A steady supports a long shaft on rollers in a cradle, and the cradle's height has to be adjusted. This part joins the cradle to the post below. Heights are from the post's top.

- Post: thread M80 × 4 down to −60 mm, then an 84 mm bore down to −164 mm. Its rim is 136 mm across.
- Cradle: a floor plate of mild steel, 184 × 254 × 8 mm, to be welded on. Its underside is at 93 mm in mid-position.
- Travel: 20 mm up and 20 mm down, set by half turns of the cradle. It must hold its height unaided.
- Load: 1.2 kN, up to 100 mm off centre.
- Workshop dust. 150 a year.

Welding to the cradle floor points to S235, and the load allows it: 120 N m on the 74.6 mm groove is 3 MPa.

The thread is 87 mm long and reaches 75 mm below the post's top in mid-position. That keeps at least 52 mm engaged at both ends of the travel, so an off-centre load cannot rock the cradle much. Its lead angle is under 1°, so it does not run down by itself. Half a turn gives 2 mm.

Above it, a 116 mm head, 73 mm high, fills the distance to the floor plate and offers a wide ring for the weld. Its underside lands on the post's rim after 20 mm, which is the lower stop. An 8 mm groove under the head lets the threading tool run out. Chamfers of 2.6 mm, deeper than the thread, help it start.

The model, in FreeCAD:

```python
"""Lift screw, in mid-position. z runs up from the deck under the steady; the post's top is at z = 345."""

import FreeCAD as App
import Part
from FreeCAD import Vector


def spun(points):
    """A closed profile (diameter, z), revolved about z."""
    corners = [Vector(d / 2, 0, z) for d, z in [*points, points[0]]]
    return Part.Face(Part.makePolygon(corners)).revolve(Vector(0, 0, 0), Vector(0, 0, 1), 360)


LIFT_THREAD = (80, 4, 285, 345)
EDGE = 2.6
LIFT_SCREW = [
    (0, 270),
    (LIFT_THREAD[0] - 2 * EDGE, 270),
    (LIFT_THREAD[0], 270 + EDGE),
    (LIFT_THREAD[0], 357),
    (74.6, 357),
    (74.6, 365),
    (116 - 2 * EDGE, 365),
    (116, 365 + EDGE),
    (116, 438 - EDGE),
    (116 - 2 * EDGE, 438),
    (0, 438),
]

result = spun(LIFT_SCREW)
Part.show(result)
```
